A camera ball tilts on two pins, and this one also passes on the drive: up to 0.15 N m from a belt pulley outside the fork. Along the tilt axis from the ball's middle, the ball's side wall has a 12 mm bore from 40 to 57 mm, with an M4 set screw across it at 44; a 6801 bearing (12 × 21 × 5 mm, inner ring 14.9 mm across its shoulder) sits in the fork from 59 to 64; the pulley, 8 mm wide with a 12 mm D-bore whose flat lies 5.3 mm off the axis, is centred at 69.5; and a cover's inside is at 78. The pin goes in from outside after the ball has been placed in the fork, and together with the opposite pin, which has a collar and an inner circlip of its own, must keep the ball from drifting inward or outward; ten a year, indoors.

Everything on the axis is round, so the pin is turned, from 303 stainless because it cuts freely and needs no coating in its fits. Two flats are then milled.

The shank is 11.97 mm, a sliding fit in ball, bearing and pulley, so the pin can enter from outside. A 14.4 mm collar from 64 to 65.5 mm bears on the bearing's inner ring without touching the outer one, and also sets the pulley's place. A circlip groove just inside the ball's wall stops the pin from pulling out, and a second one holds the pulley. Collar and inner circlip stop the ball only from drifting inward, away from this bearing; those of the opposite pin stop it from drifting outward.

Torque passes through flats 5.3 mm off the axis: one for the pulley's D-bore, one under the set screw. The screw points at the axis, so it resists turning only with the edge of its 2.5 mm flat tip: at 0.15 N m that edge sees 0.15 / 0.00125 = 120 N. The pin has a 7.5 mm bore, which leaves 1.55 mm of wall at the flats. It ends at 76 mm, 2 mm short of the cover.

CAD program (build123d, mm):

```python
"""Drive trunnion."""

from build123d import *

ADD = Mode.ADD
CUT = Mode.SUBTRACT
YOKE_OUT = 64
BALL_D = 140
TILT_BELT_X = 69.5
PULLEY_W = 8


def cuboid(x, y, z):
    return Solid.make_box(abs(x[1] - x[0]), abs(y[1] - y[0]), abs(z[1] - z[0]), Plane((min(x), min(y), min(z))))


def block(x, y, z, mode=ADD):
    """A box between two values of x, y and z."""
    add(cuboid(x, y, z), mode=mode)


def outline(points, radius=0):
    face = Face(Wire.make_polygon([Vector(*p) for p in points]))
    return face.fillet_2d(radius, face.vertices()) if radius else face


def turned(profile, mode=ADD):
    """A half section of (radius, z), revolved about z."""
    revolve(Plane.XZ * outline(profile), Axis.Z, mode=mode)


TRUNNION_R, TRUNNION_FLAT, TRUNNION_BORE, COLLAR_R, CLIP_R, CLIP_W = 5.985, 5.3, 7.5, 7.2, 5.75, 1.3  # grooves for DIN 471 circlips 12 x 1, 0.2 wider than the standard's 1.1
BALL_IN, BALL_BOSS, COLLAR_END, PULLEY_END = 48, 40, TILT_BELT_X - PULLEY_W / 2, TILT_BELT_X + PULLEY_W / 2


def trunnion_profile(seat):
    """From the inner end, which stands 3 past its seat in the ball, to the collar that bears on the bearing."""
    return [(5.5, seat - 3), (TRUNNION_R, seat - 2.5), (TRUNNION_R, YOKE_OUT), (COLLAR_R, YOKE_OUT), (COLLAR_R, COLLAR_END)]


PULLEY_SEAT = [(TRUNNION_R, COLLAR_END), (TRUNNION_R, PULLEY_END + 2), (5.5, PULLEY_END + 2.5)]


def trunnion(profile, grooves):
    """A hollow pin; z is the distance from the ball's middle. Collars outside and circlips inside centre the ball between its bearings."""
    turned([(TRUNNION_BORE / 2, profile[0][1]), *profile, (TRUNNION_BORE / 2, profile[-1][1])])
    for z in grooves:
        turned([(CLIP_R, z), (COLLAR_R, z), (COLLAR_R, z + CLIP_W), (CLIP_R, z + CLIP_W)], CUT)


with BuildPart() as pin:
    trunnion(trunnion_profile(BALL_BOSS) + PULLEY_SEAT, (BALL_BOSS - CLIP_W, PULLEY_END))
    for z in [(0, BALL_IN), (COLLAR_END, BALL_D)]:  # flats for the ball's set screw and the pulley
        block((-6, 6), (TRUNNION_FLAT, 7), z, CUT)

result = pin.part
```
